Two skins close the left and right of a grinding machine's cabinet. Behind a partition, the rear of the cabinet holds the electrics, which are cooled by filtered air.
- Datum: y from the cabinet's front, z from the floor.
- The front and back skins wrap round the corners and leave y 30 to 730 open. The cabinet's bottom edge is at z 105, and its top sheet begins at z 993.
- The frame's outer faces lie 323 mm from the machine's middle, the neighbouring skins' outer faces 325 mm. All skins must be flush.
- Filter fan in the left side, centred at y 630, z 349; outlet filter in the right side at y 630, z 749. Each has a sleeve 123.8 mm square that snaps in.
- Posts stand inside up to y 552 and from y 708.
- Make 360 a year, preferably all alike.

One flat sheet serves both sides. The cabinet's mid-height is (105 + 993) / 2 = 549 mm, and the two filters lie 200 mm below and above it. Turned over, the sheet moves its opening from z 349 to z 749 while y stays at 630. Air then enters low on one side and leaves high on the other, across the electrics.

The sheet measures 700 x 888 mm and fills the space between the wrapped corners, so it needs no bends of its own. It is 2 mm thick, the step from the frame at 323 mm to the skins' face at 325 mm.

The opening is 124 mm square, which gives the sleeves 0.2 mm of play. It lies 16 mm clear of the post on either side: (708 − 552 − 124) / 2.

DC01 is cut by laser, welded to rails and neighbouring skins, and painted with the base.

The model, in build123d:

```python
"""Cabinet side. About its middle; turned over, it has its cut-out high."""

from build123d import *

def both(u):
    return (-u, u)


def about(centre, size):
    """The two ends of a size that lies about a centre."""
    return (centre - size / 2, centre + size / 2)


SKIN = 2  # painted sheet
CAB_Z = 105
CAB_TOP = 995
CAB_D = 760
CAB_H = CAB_TOP - SKIN - CAB_Z
CAB_RETURN = 30  # the front and back wrap this far round the posts
FAN_Y, FAN_RISE, FAN_CUT = 630, 200, 124  # the fan lies this far under the side's middle, the outlet as far above
CUT = Mode.SUBTRACT


def block(xs, ys, zs, mode=Mode.ADD):
    with Locations((sum(xs) / 2, sum(ys) / 2, sum(zs) / 2)):
        Box(*(abs(b - a) for a, b in (xs, ys, zs)), mode=mode)


with BuildPart() as side:
    block(both(SKIN / 2), both(CAB_D / 2 - CAB_RETURN), both(CAB_H / 2))
    block(both(SKIN / 2), about(FAN_Y - CAB_D / 2, FAN_CUT), about(-FAN_RISE, FAN_CUT), CUT)

result = side.part
```
